Each end of a driven 15 mm axle has to turn a flat arm that lifts a 12 kg robot. A hub is needed to join the two. Distances are in mm outward from the axle bearing's outer face.
- Axle: 15 across, ends at 14, with a keyseat for a 5 × 5 key, 3 deep and open at the end.
- Bearing: inner ring 20.4 across at 0. The housing round it stands still and also ends at 0.
- Arm: 4 thick, from 9 to 13, bored 23, with six M3 clearance holes at radius 15.5, evenly spaced, the nearest two 30° either side of the keyseat.
- Torque: 20 N m, when a clutch slips. One arm may have to take it all, in either direction, with shocks.
- The hub must not creep along the axle.
- Outdoors, wet and sandy.
- 200 pieces a year.

The key decides this part. At 20 N m it pushes with 20,000 / 8.5 = 2350 N on a keyway side about 2 mm high. In a hub that stopped at the arm's inner face, the keyway would be 9 mm long and carry 131 MPa. I let the hub run on through the arm as a spigot, to the axle's end. The keyway is then 14 mm long and carries 84 MPa. 7075-T6 yields near 500 MPa, which leaves margin for shocks in both directions.

The same spigot, 22.96 mm across, centres the arm. The arm bolts to a 38 mm flange with six M3 threads. At the inner end a collar 20 mm across and 0.5 mm high touches only the bearing's inner ring, so the flange clears the still housing.

An M4 set screw presses on the key and stops the hub from creeping. The hub is turned and bored from bar, its keyway broached, and it is anodised.

The model, in build123d:

```python
"""Tail hub. z runs outward along the axle, and the bearing's outer face lies at z = 67."""

import math
from build123d import *

PLATE_X = 49
PLATE_T = 4
BEARING_AT = 5
SLIP = 0.04
KEY_W = 5
KEY_OUT = 2.3
ARM_X = 76
HUB_BOLT_R = 15.5
HUB_BOLTS = 6
HUB_D = 38
HUB_SPIGOT = 23
HUB_SET_X = 72
AXLE_END = 81
TAIL_BEARING = (15, 32, 9)
DOWN = (Align.CENTER, Align.CENTER, Align.MAX)


def sin(a):
    return math.sin(math.radians(a))


def cos(a):
    return math.cos(math.radians(a))


def circle_of(r, count, first=0, about=(0, 0)):
    return [(about[0] + r * cos(first + 360 * k / count), about[1] + r * sin(first + 360 * k / count)) for k in range(count)]


def at(point, out, x=None):
    return Location(Plane(origin=point, z_dir=out, x_dir=x))


def top(points, z):
    return [Pos(x, y, z) for x, y in points]


def holes(places, d, depth):
    with Locations(*places):
        Cylinder(d / 2, depth, align=DOWN, mode=Mode.SUBTRACT)


def block(x, y, z, mode=Mode.ADD):
    with Locations((sum(x) / 2, sum(y) / 2, sum(z) / 2)):
        Box(abs(x[1] - x[0]), abs(y[1] - y[0]), abs(z[1] - z[0]), mode=mode)


def spin(points, mode=Mode.ADD):
    """Revolves a half section of (radius, z) about z."""
    with BuildSketch(Plane.XZ) as half:
        Polygon(*points, align=None)
    revolve(half.sketch, Axis.Z, mode=mode)


def steps(z, sections, bevel, inside=False):
    """The half section of a shaft or bore: (diameter, the z at which it ends) from z on, with its outer corners chamfered."""
    way, points = (1 if inside else -1), [(0, z)]
    for k, (d, end) in enumerate(sections):
        r = d / 2
        cuts = [min(bevel, abs(d - sections[n][0]) / 4) * ((sections[n][0] > d) == inside) if 0 <= n < len(sections) else bevel for n in (k - 1, k + 1)]
        points += [(r + way * cuts[0], z), (r, z + cuts[0])] if cuts[0] else [(r, z)]
        points += [(r, end - cuts[1]), (r + way * cuts[1], end)] if cuts[1] else [(r, end)]
        z = end
    return points + [(0, z)]


def turned(z, sections, bevel=0.5):
    spin(steps(z, sections, bevel))


def bored(z, sections, bevel=0.4):
    spin(steps(z, sections, bevel, True), Mode.SUBTRACT)


def keyway(d, z, width=KEY_W, depth=KEY_OUT):
    block((0, d / 2 + depth), (-width / 2, width / 2), z, Mode.SUBTRACT)


def radial(r, z, angle=0):
    return at((r * cos(angle), r * sin(angle), z), (cos(angle), sin(angle), 0), (0, 0, 1))


TAIL_HUB_X = PLATE_X + PLATE_T + BEARING_AT + TAIL_BEARING[2]

with BuildPart() as hub:
    turned(TAIL_HUB_X, [(20, TAIL_HUB_X + 0.5), (HUB_D, ARM_X), (HUB_SPIGOT - SLIP, AXLE_END)], 0.3)
    bored(TAIL_HUB_X, [(TAIL_BEARING[0], AXLE_END)])
    keyway(TAIL_BEARING[0], (TAIL_HUB_X, AXLE_END))
    holes(top(circle_of(HUB_BOLT_R, HUB_BOLTS, 30), ARM_X), 3, ARM_X - TAIL_HUB_X)
    holes([radial(HUB_D / 2, HUB_SET_X)], 4, HUB_D / 2 - TAIL_BEARING[0] / 2)

result = hub.part
```
